On each digit of an air-driven therapy glove, soft PVC bellows lie end to end. This part joins two of them inside a clip. The datum is the middle of the clip, on its axis.

- The bellows' axes meet at 15 degrees, bent toward the palm, at a corner 0.3 mm above the datum.
- Each bellows ends in a neck of 8.1 mm bore and 10 mm outside, 4 mm long before its first fold. The two ends stand 2.4 mm apart on the axis.
- The clip is 6.4 mm long with a 10 mm bore. Below the axis its two legs run straight down, 9.3 mm apart. It must close without crushing a swollen neck.
- The bend must always point to the palm.
- Air passes through, from 60 kPa of vacuum to 100 kPa of pressure, and the joint must not leak.
- We need 160,000 a year.

Two necks to seal and a fixed bend: I use a barb each way on a wedge-shaped flange, injection moulded in PP between two core pins that meet at the bend.

The ridge is 9.3 mm, which stretches the 8.1 mm neck by a seventh. On the ridge the neck swells to nearly 11 mm, more than the clip's 10 mm bore. So the ridge stands 3 mm from the flange, 4.2 mm from the middle, where the clip has ended at 3.2 mm. Inside the clip the neck lies round a slimmer 7.6 mm stem. The nose tapers to 7.4 mm and leads into the neck.

The flange has a square foot 9.1 mm wide. It sits between the clip's legs with 0.1 mm a side, so the bend cannot roll away from the palm. The top of the flange is cut flat at 4.4 mm, which leaves 0.6 mm under the clip for the gate's stub. The 4.4 mm bore opens outward by its draft.

The model, in CadQuery:

```python
"""Sealing piece. A barb for each of two bellows, on a wedge-shaped flange. The flange's square foot keys it between the legs of the clip."""

from math import cos, radians, sin, tan
import cadquery as cq

NECK_D = 10
ELBOW = 15  # the curl of the resting hand lies all in the sealing pieces, since a parison hangs straight
ELBOW_HALF = 1.2
ELBOW_SAG = 0.3
KEY_DROP = 4.3
SEAL_FLAT = 4.4  # from the clip's axis to the flat on top of the flange, which keeps the gate's vestige 0.6 under the clip
SEAL_STEM, SEAL_RIDGE, SEAL_NOSE, SEAL_BORE, RIDGE_AT, SEAL_L = 7.6, 9.3, 7.4, 4.4, 3, 5  # the ridge stretches the neck by a seventh just outside the clip, which pinches it in toward the stem
THROAT = 9.3
DRAFT = 0.7


def turned(points, plane="XY"):
    """A solid about the plane's y, from half its outline."""
    corners = [(0, points[0][1]), *points, (0, points[-1][1])]
    return cq.Workplane(plane).polyline(corners).close().revolve(360, (0, 0, 0), (0, 1, 0))


def seal_bore(way):
    """The room of one of a sealing piece's two core pins."""
    return turned([(SEAL_BORE / 2, 0), (SEAL_BORE / 2 + 20 * tan(radians(DRAFT)), way * 20)])


tilt, half = radians(ELBOW / 2), THROAT / 2 - 0.1
arm = cq.Plane(
    origin=(0, ELBOW_HALF * cos(tilt), ELBOW_SAG - ELBOW_HALF * sin(tilt)),
    xDir=(1, 0, 0),
    normal=(0, sin(tilt), cos(tilt)),
)

flat = (
    cq.Workplane("XZ")
    .center(0, SEAL_FLAT - NECK_D / 2)
    .rect(2 * half, NECK_D)
    .extrude(-2 * ELBOW_HALF)
)
foot = (
    cq.Workplane("XZ")
    .polyline([(half, 0.1 - KEY_DROP), (half, 0), (-half, 0), (-half, 0.1 - KEY_DROP), (0, -KEY_DROP)])
    .close()
    .extrude(-2 * ELBOW_HALF)
    .faces("<X or >X")
    .edges("<Z")  # the two outer corners of the foot
    .fillet(0.5)
)
beyond = cq.Workplane(arm).box(20, 10, 20, centered=(True, False, True))
barb = turned(
    [(SEAL_STEM / 2, -0.5), (SEAL_STEM / 2, RIDGE_AT), (SEAL_RIDGE / 2, RIDGE_AT), (SEAL_NOSE / 2, SEAL_L)],
    arm,
)

seal = (
    cq.Workplane("XZ")
    .circle(NECK_D / 2 - 0.1)
    .extrude(-2 * ELBOW_HALF)
    .intersect(flat)
    .union(foot)
    .cut(beyond)
    .union(barb)
    .cut(seal_bore(1))
    .mirror("XZ", union=True)
)

result = seal
```
